Design the stand that holds a steering motor over its bearing; 600 a year. Datum: steering axis, and the bearing's top face as z = 0.

Below: the bearing's outer ring, 65 mm across, must be clamped down. The housing round it is 88 mm across, ends at z = 3, and has six M4 threads on 77 mm, one of them toward +x. The stand passes an 89 mm hole.

Above: the motor's face is at z = 81.3. Its case is 56 mm, with six M3 threads, 6 mm deep, on 50 mm. A 38 mm coupling turns below it; a hex key must reach its set screw at z = 64.3.

Inside: a slip ring, 56 mm across, from z = 16 to 54. Its 4 mm lead leaves toward +y at z = 35 and is already in place when the stand is lowered. At +x the slip ring has a lug, 10 mm wide, that reaches 29 mm from the axis. Once the stand is down, an M3 screw goes into the lug from outside, at the same height as the lead; its 5.5 mm head reaches 32 mm from the axis and must stop the slip ring turning, yet let it float.

Torque reaches 7 N m.

Nearly every surface is round about the steering axis, so I turn the stand from 6061-T6 bar and mill the openings afterwards.

At the foot, a spigot 3.3 mm long fits the 65 mm seat. The housing stands only 3 mm above the bearing, so the spigot lands first and leaves 0.3 mm under the flange. The six M4 screws therefore clamp the ring.

The tube is 68 mm outside and 60 inside: 2 mm of room round the slip ring, 0.6 mm at the corners of its lug, and room for the M4 heads on the flange. A 5 mm top carries the motor. Its 40 mm hole passes the coupling, and a 2 mm high rim centres the case.

A 22 mm hole, bored through both walls, lets the lead out toward +y. On that side a 10 mm slot runs down through flange and spigot, so the tower can be lowered over the lead. A 6.5 mm hole takes the screw head with 0.5 mm of float all round. Four 16 mm holes, a quarter turn apart, let the hex key in.

The model, in FreeCAD:

```python
"""Motor tower. z = 0 is the flange's underside, 3.3 mm above the bearing's top face; the spigot under it clamps the bearing's outer ring."""

import math
import FreeCAD as App
import Part
from FreeCAD import Vector

WALL_Z = 135  # a height above the ground, like every name that ends in _Z
LEAD_IN = 0.5  # chamfer of seats and spigots
PILOT_PLAY = 0.04
ACT_D = 56
ACT_OUT_H = 2
ACT_FRONT_PCD = 50
RING_OD = 65
RING_B = 10
RING_LIP = 4
CLAMP_GAP = 0.3  # between flange and housing, so that the spigot bears on the bearing's outer ring
BOSS_D = 88
BOSS_H = 17
TOWER_PCD = 77
TOWER_D, TOWER_BORE, TOWER_H, TOWER_FLANGE, TOWER_TOP, TOWER_PILOT, TOWER_HOLE = 68, 60, 78, 6, 5, 2, 40
TOWER_WINDOW_D, TOWER_ACCESS_D, TOWER_PEG_D = 22, 16, 6.5
TOWER_SLOT = 10  # from the lead's window down through flange and spigot
SHAFT_NECK_H = 10
SLIP_L = 38
SLIP_COLLAR = 6
COUPLING_SCREW_AT = 15
CASTER_PLATE_T = 6
CASTER_Z = WALL_Z - CASTER_PLATE_T
RING_Z = CASTER_Z + RING_LIP
TOWER_Z = CASTER_Z + BOSS_H + CLAMP_GAP
SPIGOT_H = TOWER_Z - RING_Z - RING_B
SLIP_Z = RING_Z + RING_B + SHAFT_NECK_H
SLIP_MID_Z = SLIP_Z + SLIP_COLLAR + SLIP_L / 2
COUPLING_Z = TOWER_Z + TOWER_H - ACT_OUT_H  # the actuator's output face
CLEAR = {2.5: 2.7, 3: 3.4, 4: 4.5, 5: 5.5}
X, Y, Z = Vector(1, 0, 0), Vector(0, 1, 0), Vector(0, 0, 1)


def polar(pcd, count, start=0):
    return [(pcd / 2 * math.cos(a), pcd / 2 * math.sin(a)) for a in (math.radians(start + 360 * i / count) for i in range(count))]


def at_z(points, z):
    return [Vector(x, y, z) for x, y in points]


def turned(points):
    """Revolves an outline of (radius, z) about the z axis."""
    outline = [Vector(0, r, z) for r, z in points]
    half = Part.Face(Part.makePolygon(outline + outline[:1]))
    return half.revolve(Vector(0, 0, 0), Z, 360)


spigot, pilot, top, c = (RING_OD - PILOT_PLAY) / 2, (ACT_D + PILOT_PLAY) / 2, TOWER_H + TOWER_PILOT, LEAD_IN
tower = turned([(TOWER_BORE / 2, -SPIGOT_H), (spigot - c, -SPIGOT_H), (spigot, c - SPIGOT_H), (spigot, 0), (BOSS_D / 2 - c, 0), (BOSS_D / 2, c),
                (BOSS_D / 2, TOWER_FLANGE - c), (BOSS_D / 2 - c, TOWER_FLANGE), (TOWER_D / 2, TOWER_FLANGE), (TOWER_D / 2, top - c), (TOWER_D / 2 - c, top),
                (pilot + c, top), (pilot, top - c), (pilot, TOWER_H), (TOWER_HOLE / 2, TOWER_H), (TOWER_HOLE / 2, TOWER_H - TOWER_TOP), (TOWER_BORE / 2, TOWER_H - TOWER_TOP)])

cuts = [Part.makeCylinder(CLEAR[4] / 2, TOWER_FLANGE, p, -Z) for p in at_z(polar(TOWER_PCD, 6), TOWER_FLANGE)]
cuts += [Part.makeCylinder(CLEAR[3] / 2, TOWER_TOP, p, -Z) for p in at_z(polar(ACT_FRONT_PCD, 6), TOWER_H)]

slip_mid = SLIP_MID_Z - TOWER_Z
# for the slip ring's lead
cuts.append(Part.makeCylinder(TOWER_WINDOW_D / 2, BOSS_D, Vector(0, -BOSS_D / 2, slip_mid), Y))
# lets the tower down over that lead
cuts.append(Part.makeBox(TOWER_SLOT, BOSS_D, TOWER_H, Vector(-TOWER_SLOT / 2, 0, slip_mid - TOWER_H)))
# for the hex key
screw = Vector(0, 0, COUPLING_Z - COUPLING_SCREW_AT - TOWER_Z)
for way in (X, Y, -X, -Y):
    cuts.append(Part.makeCylinder(TOWER_ACCESS_D / 2, BOSS_D / 2, screw, way))
# keeps the slip ring's stator from turning, and lets it float
cuts.append(Part.makeCylinder(TOWER_PEG_D / 2, BOSS_D / 2, Vector(0, 0, slip_mid), X))

for tool in cuts:
    tower = tower.cut(tool)

result = tower.removeSplitter()
Part.show(result)
```
